This link turns on the end of a robot's forearm shaft and carries the tilting hand between two tines. From the tilt axis (x forward, y left, z up), the 45 mm shaft ends at x = −284 with eight M5 threads on a 33 mm circle, a 3 mm dowel standing 4 mm out at y = 16.5 and a 20 mm cable bore, and the forearm's fixed face is at x = −303, with a stop slider 6.4 mm wide running at radius 41. The hand is 64 mm wide at the axis and 82 mm beyond radius 47, and swings ±130°, reaching 78 mm back. A reducer (67 mm body, eight M3 on 74 mm) seats at y = −56, a 50 mm journal (68 mm flange, four M3 on 59 mm) at y = 46, a 40 mm square motor 80 mm long lies across at x = −205.5, and a hose guide needs four M5 at x = −145 and −225, y = ±13, z = 60. A collision bends the shaft joint with 500 N m; 2,000 a year.

The brief wants a stiff fork that is also a housing for motor, belt and cables. A356-T6, sand cast round one core, gives both in one piece, with walls of about 7 mm and open sides for covers.

The tines stand 88 mm apart, 3 mm clear of the hand's 82 mm barrel on each side. Round bosses reach inward to 68 mm apart, 2 mm from the narrow part, and hold reducer and journal. The crotch lies 98 mm behind the axis, where the hand needs 78.

The shaft enters an 18 mm deep pilot and is screwed through a 12 mm floor. With 500 N m, the outermost screw sees 500 / (8 × 0.0165 / 2) = 7.6 kN. Each screw must clamp harder than that to keep the joint shut, but a bare M5 head over its 5.5 mm hole bears on 33 mm²: 230 MPa, where A356-T6 yields at 165. Bare heads would sink in and the joint work loose. I therefore chose M5 × 25 screws of class 12.9, tightened to 10 kN, so that a torque wrench's scatter of 20% leaves 8 kN at least and 12 at most. Single 10 mm washers bear on 55 mm² each, and 12 kN would still press the casting with 219 MPa; so one steel ring lies under all eight heads, 44 mm outside, 22 mm inside and 4 mm thick. It bears on 950 mm² and keeps the casting to 8 × 12,000 / 950 = 101 MPa. The heads press the ring itself with 12,000 / 33 = 364 MPa, so it is of C45, quenched and tempered, which yields at 490. The screws reach 25 − 4 − 12 = 9 mm into the shaft. A 48 mm hole in the crotch lets a long key reach all eight heads.

The neck face sits 1 mm from the forearm and carries the slider's groove, 7 mm wide and 4.6 mm deep. Two milled pads on top, with two threads each, take the hose guide.

CAD program (build123d, mm):

```python
"""Wrist fork."""

import math
from collections import namedtuple
from functools import cache
from build123d import *

FOREARM = 675
RANGES = ((-180, 180), (-95, 155), (-210, 69), (-230, 230), (-130, 130), (-400, 400))
STOCK = 3
DRAFT = 0.02
LEAD_IN = 0.5
PLAY = 0.04
PITCH = {3: 0.5, 4: 0.7, 5: 0.8, 6: 1, 8: 1.25, 10: 1.5, 12: 1.75, 27: 2}
CLEAR = {3: 3.4, 4: 4.5, 5: 5.5, 6: 6.6, 8: 9, 10: 11, 12: 13.5}
CAP_HEAD = {3: (5.5, 2.5), 4: (7, 3), 5: (8.5, 4), 6: (10, 5), 8: (13, 6), 10: (16, 8), 12: (18, 10)}  # ISO 4762: head, key
WASHER = {4: (4.3, 9, 0.8), 5: (5.3, 10, 1), 8: (8.4, 16, 1.6), 10: (10.5, 20, 2)}  # ISO 7089, 300 HV
SYNC_W = 4  # a pair of notches lines up at the zero of each axis
Gear = namedtuple("Gear", "od flange body length pilot pilot_h pcd n m out out_t out_pcd out_n out_m spline shaft hollow tip in_pcd in_m")
GEAR_4 = Gear(80, 8, 67, 34, 62, 6, 74, 8, 3, 60, 11, 52, 8, 4, 44, 25, 19, 32, 53, 3)
GEAR_5 = GEAR_4._replace(pilot_h=3, out=40, out_pcd=32, shaft=8, hollow=0, tip=13, in_pcd=0, in_m=0)
Belt = namedtuple("Belt", "pitch length width driver driven")
BELT_5 = Belt(3, 501, 6, 30, 30)
BEARING_4 = (45, 68, 12)
DOWEL_PLAY = 0.1
SMALL_DOWEL = (3, 8)
STOP_MARGIN = 1  # degrees from the end of a range to the first touch
SLIDER_4_R = 41
SLIDER_4_HALF = 15
GROOVE_4_W = 7
GROOVE_4_DEPTH = 4.6
EXTENSION_END = 360
FLARE_R = 55
NOSE_RING = 12
SHAFT_BORE = 20
WRIST = [(0, 0, 48), (-204, 0, 58), (-268, 40, 14), (-268, -40, 14), (-204, 0, 58)]
WRIST_LEFT, WRIST_RIGHT = 57, -68  # cover seams; the right cheek holds the reducer
WRIST_WALL, FORK_GAP, FORK_BOSS, CROTCH_X = 6, 44, 34, -98
SHAFT_END_X, SHAFT_SEAT_X, WRIST_PCD, ACCESS_D = -284, -272, 33, 48
PIVOT_SEAT, GEAR_5_SEAT, MOTOR_5_Y = 46, -56, -57
JOURNAL_PILOT = 50
JOURNAL_FLANGE = (68, 4)
JOURNAL_PCD = 59


def level(axis, at):
    return {"X": Plane.YZ.offset(at), "Y": Plane.XZ.offset(-at), "Z": Plane.XY.offset(at)}[axis[-1]]


def spot(axis, at, point=(0, 0)):
    return level(axis, at).from_local_coords(tuple(point[:2]))


def sign(way):
    return -1 if way[0] == "-" else 1


def heading(way):
    return Vector(*(sign(way) * (way[-1] == axis) for axis in "XYZ"))


def seat(way, at, point=(0, 0), x=None):
    """The place of a part whose own z points along way."""
    return Plane(spot(way, at, point), x_dir=x or ((0, 1, 0) if way[-1] == "X" else (1, 0, 0)), z_dir=heading(way)).location


def ring(pcd, count, centre=(0, 0), start=0.5):
    turns = [math.tau * (k + start) / count for k in range(count)]
    return [(centre[0] + pcd / 2 * math.cos(t), centre[1] + pcd / 2 * math.sin(t)) for t in turns]


def leaning(centre, radius, angle):
    """The point at an angle from upright, positive forward."""
    return centre[0] + radius * math.sin(math.radians(angle)), centre[1] + radius * math.cos(math.radians(angle))


def pairs(*points):
    return [(u, side * v) for u, v in points for side in ((1, -1) if v else (1,))]


def laid(points, origin, angle):
    """Points or circles moved to an origin, with their u along a leaning angle."""
    du, dv = leaning((0, 0), 1, angle)
    return [(origin[0] + u * du - v * dv, origin[1] + u * dv + v * du, *r) for u, v, *r in points]


def oblong(u0, u1, v0, v1, r):
    return [(u1 - r, v0 + r, r), (u1 - r, v1 - r, r), (u0 + r, v1 - r, r), (u0 + r, v0 + r, r)]


def disc(d, centre=(0, 0)):
    return [(*centre[:2], d / 2)]


def arcs(circles, inset=0):
    """Start, middle and end of the band's arc on each circle."""
    leave = [math.atan2(b[1] - a[1], b[0] - a[0]) - math.acos((a[2] - b[2]) / math.dist(a[:2], b[:2])) for a, b in zip(circles, circles[1:] + circles[:1])]
    spans = [(leave[k - 1], (leave[k] - leave[k - 1]) % math.tau) for k in range(len(circles))]
    return [[(u + (r - inset) * math.cos(t + f * span), v + (r - inset) * math.sin(t + f * span)) for f in (0, 0.5, 1)] for (u, v, r), (t, span) in zip(circles, spans)]


def outline(circles, inset=0):
    with BuildSketch() as sketch:
        if len(circles) == 1:
            with Locations(circles[0][:2]):
                Circle(circles[0][2] - inset)
        else:
            bends = arcs(circles, inset)
            with BuildLine():
                for bend, following in zip(bends, bends[1:] + bends[:1]):
                    ThreePointArc(*bend)
                    Line(bend[2], following[0])
            make_face()
    return sketch.sketch


def polygon(corners):
    with BuildSketch() as sketch:
        with BuildLine():
            Polyline(*[c[:2] for c in corners], close=True)
        make_face()
        for corner in corners:
            if len(corner) > 2:
                fillet(sketch.vertices().sort_by_distance((*corner[:2], 0))[0], corner[2])
    return sketch.sketch


def arc_slot(radius, width, middle, half):
    with BuildSketch() as sketch:
        with BuildLine(mode=Mode.PRIVATE) as line:
            CenterArc((0, 0), radius, 90 - middle - half, 2 * half)
        SlotArc(line.edge(), width)
    return sketch.sketch


def pad(axis, shape, start, end, inset=0, mode=Mode.ADD):
    sketch = shape if isinstance(shape, Sketch) else outline(shape, inset)
    extrude(level(axis, start) * sketch, end - start, dir=heading(axis[-1]), mode=mode)


def drafted(axis, circles, levels, mode=Mode.ADD):
    """An outline carried through (height, inset) levels."""
    loft([level(axis, at) * outline(circles, inset) for at, inset in levels], ruled=True, mode=mode)


def parted(start, parting, end, inset=0, draft=DRAFT):
    """Levels with draft both ways from a parting."""
    return [(at, inset + draft * abs(at - parting)) for at in dict.fromkeys((start, parting, end))]


def turned(axis, profile, centre=(0, 0), mode=Mode.ADD):
    place = Plane(seat(axis[-1], 0, centre))
    section = Plane(place.origin, x_dir=place.x_dir, z_dir=-place.y_dir)
    revolve(section * polygon(profile), Axis(place.origin, place.z_dir), mode=mode)


def solid_of(profile, cone=0):
    """Closes a profile on its axis; cone pushes both ends apart there, as draft."""
    return [(0, profile[0][1] - cone), *profile, (0, profile[-1][1] + cone)]


class Pocket(namedtuple("Pocket", "way top floor circles name")):
    def solids(self):
        with BuildPart() as cut:
            pad(self.way, self.circles, self.floor, self.top)
        return [cut.part]


class Skim(Pocket):
    """A face with nothing beside it that stands higher."""

    def solids(self):
        with BuildPart() as cut:
            pad(self.way, self.circles, self.floor, self.top, inset=-4)
        return [cut.part]


class Groove(namedtuple("Groove", "way top floor radius width middle half name centre", defaults=((0, 0),))):
    """A slot along an arc, half degrees each way from the leaning angle middle."""

    def solids(self):
        with BuildPart() as cut:
            pad(self.way, arc_slot(self.radius, self.width, self.middle, self.half), self.floor, self.top)
        return [cut.part]


class Bore(namedtuple("Bore", "way top floor d centre cored name fit", defaults=(False,))):
    def solids(self):
        r, lead = self.d / 2, sign(self.way) * LEAD_IN
        mouth = [(r, self.top - lead), (r + LEAD_IN, self.top)] if self.fit else [(r, self.top)]
        with BuildPart() as cut:
            turned(self.way, solid_of([(r, self.floor), *mouth]), self.centre)
        return [cut.part]


class Holes(namedtuple("Holes", "way top floor d points kind name")):
    """kind: drill, tap, ream, or flat for a counterbore."""

    @property
    def drill(self):
        return {"tap": round(self.d - PITCH.get(self.d, 0) + 0.01, 1), "ream": round(self.d - 0.2, 1)}.get(self.kind, self.d)

    @property
    def drilled(self):
        return abs(self.top - self.floor) + {"tap": 2 * PITCH.get(self.d, 0), "ream": 1}.get(self.kind, 0)

    def solids(self):
        depth, r = abs(self.top - self.floor), self.drill / 2
        pilot = [(r, -self.drilled), (r, -depth)] if self.drill != self.d else []
        with BuildPart() as cut:
            turned("Z", [(0, -self.drilled - 0.6 * r * (self.kind != "flat")), *pilot, (self.d / 2, -depth), (self.d / 2, 0), (0, 0)])
        return [seat(self.way, self.top, point) * cut.part for point in self.points]


class Fix(namedtuple("Fix", "way seat face m length points")):
    """A set of cap screws: the heads bear at seat, and the thread begins at face."""

    def clear(self, name, floor=None):
        return Holes(self.way, self.seat, (self.face if floor is None else floor) - sign(self.way) * 0.5, CLEAR[self.m], self.points, "drill", name)

    def clear_from_behind(self, name):
        return Holes("+-"[self.way[0] == "+"] + self.way[1], self.face, self.seat + sign(self.way) * 0.5, CLEAR[self.m], self.points, "drill", name)

    def sunk(self, name, top):
        return Holes(self.way, top, self.seat, CAP_HEAD[self.m][0] + 1, self.points, "flat", name)

    def tapped(self, name, floor=None):
        tip = self.seat - sign(self.way) * (self.length + 2 * PITCH[self.m])
        return Holes(self.way, self.face, tip if floor is None else floor - sign(self.way) * 2.5 * PITCH[self.m], self.m, self.points, "tap", name)

    def places(self):
        return [seat(self.way, self.seat, point) for point in self.points]

    def on_washers(self):
        return self._replace(seat=self.seat + sign(self.way) * WASHER[self.m][2])


def sync_notch(way, top, floor, centre, radius, angle, length=5):
    return Pocket(way, top, floor, laid([(radius + SYNC_W / 2 + out, 0, SYNC_W / 2) for out in (0, length)], centre, angle), "zero notch")


def machine(cuts):
    add([solid for cut in cuts for solid in cut.solids()], mode=Mode.SUBTRACT)


def pitch_r(belt, teeth):
    return belt.pitch * teeth / math.tau


def centres(belt):
    """The distance between the pulleys that the belt's length gives."""
    straight = belt.length - belt.pitch * (belt.driver + belt.driven) / 2
    return (straight + math.sqrt(straight ** 2 - 8 * pitch_r(belt, belt.driven - belt.driver) ** 2)) / 4


Cover = namedtuple("Cover", "circles height skirt bevel wall notch fix pads")
MOTOR_5_AT = (-centres(BELT_5), 0)
WRIST_COVER = Cover([(u, v, r - 1.2) for u, v, r in WRIST], 16, 8, 7, 4, 8,
                    Fix("+Z", 6, 0, 3, 12, pairs((-12, 43), (-86, 46), (-162, 50), (-272, 44))), pairs((-124, 32)))
WRIST_COVER_PLACES = [seat("+Y", WRIST_LEFT), seat("-Y", WRIST_RIGHT)]


def cover_fixes(cover, places):
    """The left and the right cover's screws, in the frame of their link."""
    return [Fix(way, place.position.Y + sign(way) * cover.fix.seat, place.position.Y, cover.fix.m, cover.fix.length,
                [tuple((place * Pos(*point)).position)[::2] for point in cover.fix.points]) for way, place in zip(("+Y", "-Y"), places)]


WRIST_COVER_FIX = cover_fixes(WRIST_COVER, WRIST_COVER_PLACES)
Post = namedtuple("Post", "m flats length stud depth")
CLIP_POST = Post(5, 8, 40, 7, 11)
LUG_T = 0.8
BUNDLES = {2: 20, 3: 16, 4: 13, 5: 11}  # the harness's diameter, by the first motor that it still serves
CLAMP_TAB = 1.6
CLAMP_REACH = 9
NECK_X, PLATE_5_T = EXTENSION_END + NOSE_RING + 1 - FOREARM, 3.04
PLATE_5 = oblong(-36, 36, -27, 27, 6)
WRIST_FIX = Fix("+X", SHAFT_SEAT_X, SHAFT_END_X, 5, 25, ring(WRIST_PCD, 8))  # class 12.9 at 10 kN each, on one steel ring 44 x 22 x 4 that lies on the seat
CASE_5_FIX = Fix("-Y", GEAR_5_SEAT - GEAR_5.flange, GEAR_5_SEAT, GEAR_5.m, 16, ring(GEAR_5.pcd, GEAR_5.n))
JOURNAL_FIX = Fix("+Y", PIVOT_SEAT + JOURNAL_FLANGE[1], PIVOT_SEAT, 3, 10, ring(JOURNAL_PCD, 4))
PLATE_5_FIX = Fix("-Y", MOTOR_5_Y - PLATE_5_T, MOTOR_5_Y, 4, 10, pairs((MOTOR_5_AT[0] + 30, 21), (MOTOR_5_AT[0] - 30, 21)))
WRIST_CLAMP_FIX = Fix("+Y", MOTOR_5_Y + 7 + CLIP_POST.length + CLAMP_TAB, MOTOR_5_Y + 7 + CLIP_POST.length, 5, 10, [(-254, -BUNDLES[5] / 2 - CLAMP_REACH)])
WRIST_EARTH_FIX = Fix("+Y", WRIST_LEFT + LUG_T, WRIST_LEFT, 4, 8, [(-51, 30), (-51, 18)])  # for the harness, and for the lead to the tilt body
PINCH_X, PINCH_Z = -38, -27  # where motor 6's leads are clamped on the fork
CASSETTE_FIX = Fix("+Y", WRIST_LEFT + 3, WRIST_LEFT, 3, 8, [(PINCH_X, z) for z in (PINCH_Z - 8, PINCH_Z + 8, -PINCH_Z)])
WRIST_POST_Y, WRIST_DOWEL = WRIST_CLAMP_FIX.face - CLIP_POST.length, (WRIST_PCD / 2, 0)
SLIDER_4_TRAVEL = (RANGES[3][1] + STOP_MARGIN) / 2  # in the nose ring's groove, and again in the fork's
GUIDE_Z, GUIDE_T = 60, 3.04
GUIDE_FIX = Fix("+Z", GUIDE_Z + GUIDE_T, GUIDE_Z, 5, 12, pairs((-145, 13), (-225, 13)))


@cache
def wrist_body():
    with BuildPart() as body:
        drafted("Y", WRIST, parted(WRIST_RIGHT - 2, 0, WRIST_LEFT + 2))
        turned("X", solid_of([(FLARE_R, NECK_X - STOCK), (FLARE_R, -280), (FLARE_R - 4, -258)]))
        for x in {x for x, _ in GUIDE_FIX.points}:
            drafted("Y", oblong(x - 9, x + 9, 45, GUIDE_Z + 2, 3), parted(-30, 0, 30))
    return body.part


@cache
def wrist_gap():
    with BuildPart() as gap:
        pad("Z", oblong(CROTCH_X, 80, -FORK_GAP, FORK_GAP, 14), -70, 70)
        for side in (1, -1):
            turned("Y", solid_of([(43, side * FORK_BOSS, 2), (45, side * (FORK_GAP + 1))]), mode=Mode.SUBTRACT)
    return gap.part


@cache
def wrist_room():
    with BuildPart() as room:
        pad("Y", WRIST, WRIST_RIGHT - 6, WRIST_LEFT + 6, inset=WRIST_WALL + 1)
        pad("Z", oblong(SHAFT_SEAT_X + 2, -44, -80, 80, 3), -70, 70, mode=Mode.INTERSECT)
        pad("Z", oblong(CROTCH_X - WRIST_WALL, 80, -FORK_GAP - 7, FORK_GAP + 7, 18), -70, 70, mode=Mode.SUBTRACT)
        pad("Y", oblong(-290, MOTOR_5_AT[0] + 42, -70, 70, 3), MOTOR_5_Y - 2, MOTOR_5_Y + 8, mode=Mode.SUBTRACT)  # web for the motor plate
        pad("Y", oblong(MOTOR_5_AT[0] - 23, MOTOR_5_AT[0] + 23, -23, 23, 6), WRIST_RIGHT, 0)
        for point in WRIST_COVER_FIX[0].points[2:]:
            pad("Y", disc(9, point), -80, 80, mode=Mode.SUBTRACT)
        for point in GUIDE_FIX.points:
            pad("Z", disc(14, point), GUIDE_Z - 17, GUIDE_Z, mode=Mode.SUBTRACT)
        pad("Y", oblong(-58, -38, 11, 37, 5), FORK_GAP, WRIST_LEFT + 6, mode=Mode.SUBTRACT)  # pad for the earth screws
        pad("X", disc(ACCESS_D), CROTCH_X - 12, CROTCH_X + 4)
    return room.part


WRIST_CUTS = [
    Skim("+Y", WRIST_LEFT + 3, WRIST_LEFT, WRIST, "cover seam"), WRIST_COVER_FIX[0].tapped("cover threads"),
    Pocket("+Y", WRIST_LEFT, -25, oblong(SHAFT_SEAT_X, SHAFT_SEAT_X + 26, -34, 34, 11), "seat of the shaft screws"),
    Bore("+Y", WRIST_LEFT, PIVOT_SEAT, JOURNAL_FLANGE[0] + 2, (0, 0), 42, "journal seat"), Bore("+Y", PIVOT_SEAT, FORK_BOSS - 1, JOURNAL_PILOT, (0, 0), 42, "journal pilot", True),
    JOURNAL_FIX.tapped("journal threads"), CASSETTE_FIX.tapped("cassette threads"), WRIST_EARTH_FIX.tapped("earth threads"),
    Skim("-Y", WRIST_RIGHT - 3, WRIST_RIGHT, WRIST, "cover seam"), WRIST_COVER_FIX[1].tapped("cover threads"),
    Bore("-Y", WRIST_RIGHT, GEAR_5_SEAT, GEAR_5.od + 1, (0, 0), 54, "reducer seat"), Bore("-Y", GEAR_5_SEAT, 1 - FORK_BOSS, GEAR_5.body, (0, 0), 54, "reducer pilot", True),
    CASE_5_FIX.tapped("reducer threads"), Pocket("-Y", MOTOR_5_Y - 3, MOTOR_5_Y, [(MOTOR_5_AT[0] + u, v, r + 2) for u, v, r in PLATE_5], "motor plate seat"),
    PLATE_5_FIX.tapped("motor plate threads", MOTOR_5_Y + 8), Holes("-Y", MOTOR_5_Y - 2, WRIST_POST_Y + 3, CLIP_POST.m, WRIST_CLAMP_FIX.points, "tap", "spacer thread"),
    Holes("+Y", WRIST_POST_Y + 2, WRIST_POST_Y, 12, WRIST_CLAMP_FIX.points, "flat", "spacer seat"), sync_notch("+Y", WRIST_LEFT, FORK_GAP - 1, (0, 0), WRIST[0][2] - 2.5, 90),
    Skim("-X", NECK_X - 5, NECK_X, disc(2 * FLARE_R), "neck"), Holes("-X", NECK_X, SHAFT_SEAT_X + 3, SHAFT_BORE, [(0, 0)], "drill", "cable way"),
    Bore("-X", NECK_X, SHAFT_END_X, BEARING_4[0] + PLAY, (0, 0), 0, "shaft pilot", True), WRIST_FIX.clear_from_behind("shaft screw holes"),
    Holes("-X", SHAFT_END_X, SHAFT_END_X + 5, SMALL_DOWEL[0] + DOWEL_PLAY, [WRIST_DOWEL], "ream", "dowel hole"), sync_notch("-X", NECK_X, NECK_X + 4, (0, 0), FLARE_R - 1.5, 0),
    Groove("-X", NECK_X, NECK_X + GROOVE_4_DEPTH, SLIDER_4_R, GROOVE_4_W, 180, SLIDER_4_TRAVEL + SLIDER_4_HALF, "way of the slider"),
    Skim("+Z", GUIDE_Z + 3, GUIDE_Z, oblong(-236, -134, -30, 30, 3), "fitting pads"), GUIDE_FIX.tapped("fitting threads")]


@cache
def wrist_pivots():
    with BuildPart() as cored:
        turned("Y", solid_of([(28, WRIST_RIGHT - 6), (28, 0), (22, 0), (22, WRIST_LEFT + 6)]))
    return cored.part


with BuildPart() as fork:
    add(wrist_body())
    for hollow in (wrist_gap(), wrist_room(), wrist_pivots()):
        add(hollow, mode=Mode.SUBTRACT)
    machine(WRIST_CUTS)

result = fork.part
```
